Three M4 screws clamp a sliding aluminium sleeve to the steel mast inside it. Their threads must lie inside the mast, where no hand reaches, and must come out with the sleeve when it is lifted off.

Heights are from the middle screw; the others are 50 mm above and below. The screws pass a vertical slot, 4.5 mm wide, in the mast's 1.5 mm wall. The sleeve's lower edge is at -60 mm. Above the mast's top, an aluminium block 3 mm thick, 12 mm wide and 24 mm long is welded inside the sleeve from +270 to +294 mm, and your part may be welded to it. That puts it flush with the mast's inner wall.

Each screw pulls with about 1.5 kN. When the sleeve goes back on, the part has to find its way into the mast blind. Two per machine, 600 a year.

The threads have to hang from the only fixed point available, the block above the mast's top. A long flat bar does this: it is welded to the block and reaches down inside the mast to the screws.

Stock 6061 bar of 12 x 4 mm needs only sawing and drilling. It can be welded to the aluminium block, and the weld bears only the bar's weight, since the screws pull the bar straight against the mast's wall. The 12 mm width bridges the slot with 3.75 mm of contact on each side.

Aluminium threads would wear with repeated setting, so three steel M4 clinch nuts are pressed into 5.4 mm holes. Their centres are 6 mm from the bar's edges, and such nuts ask for about 7 mm, so a close-fitting jig must hold the bar's sides during pressing. Otherwise they bulge and the nuts grip less.

The bar is 354 mm long, from the block's top to the sleeve's lower edge, so it doesn't stick out when the sleeve is laid down. Its lower end is sawn at 45 degrees, sloping away from the wall, and leads the bar into the mast. It is powder-coated with the sleeve.

The model, in FreeCAD:

```python
"""Nut strip, lying down: y is the height from the middle screw, and the face at z = 0 bears on the mast's wall.

STRIP_TOP, SLEEVE_Z and CLAMP_Z are heights above the floor.
"""

import FreeCAD as App
import Part
from FreeCAD import Vector

STRIP_W = 12
STRIP_T = 4
STRIP_TOP = 1290
SLEEVE_Z = 936
CLAMP_Z = 996
CLAMP_PITCH = 50
CLINCH = {3: (4.2, 6.3, 1.5), 4: (5.4, 7.9, 2), 5: (6.4, 8.7, 2), 6: (8.7, 11, 4)}
CLAMP_SCREWS = [(0, k * CLAMP_PITCH) for k in (-1, 0, 1)]


def drill(shape, places, d, reach=8):
    """Holes along each place's z, reaching that far to both sides."""
    return shape.cut([Part.makeCylinder(d / 2, 2 * reach, Vector(x, y, -reach)) for x, y in places])


def outline(points):
    corners = [Vector(-STRIP_W / 2, y, z) for y, z in points]
    return Part.Face(Part.makePolygon(corners + corners[:1]))


tip, top = SLEEVE_Z - CLAMP_Z, STRIP_TOP - CLAMP_Z
strip = outline([(tip, -STRIP_T), (top, -STRIP_T), (top, 0), (tip + STRIP_T, 0)]).extrude(Vector(STRIP_W, 0, 0))
strip = drill(strip, CLAMP_SCREWS, CLINCH[4][0])

result = strip
Part.show(result)
```
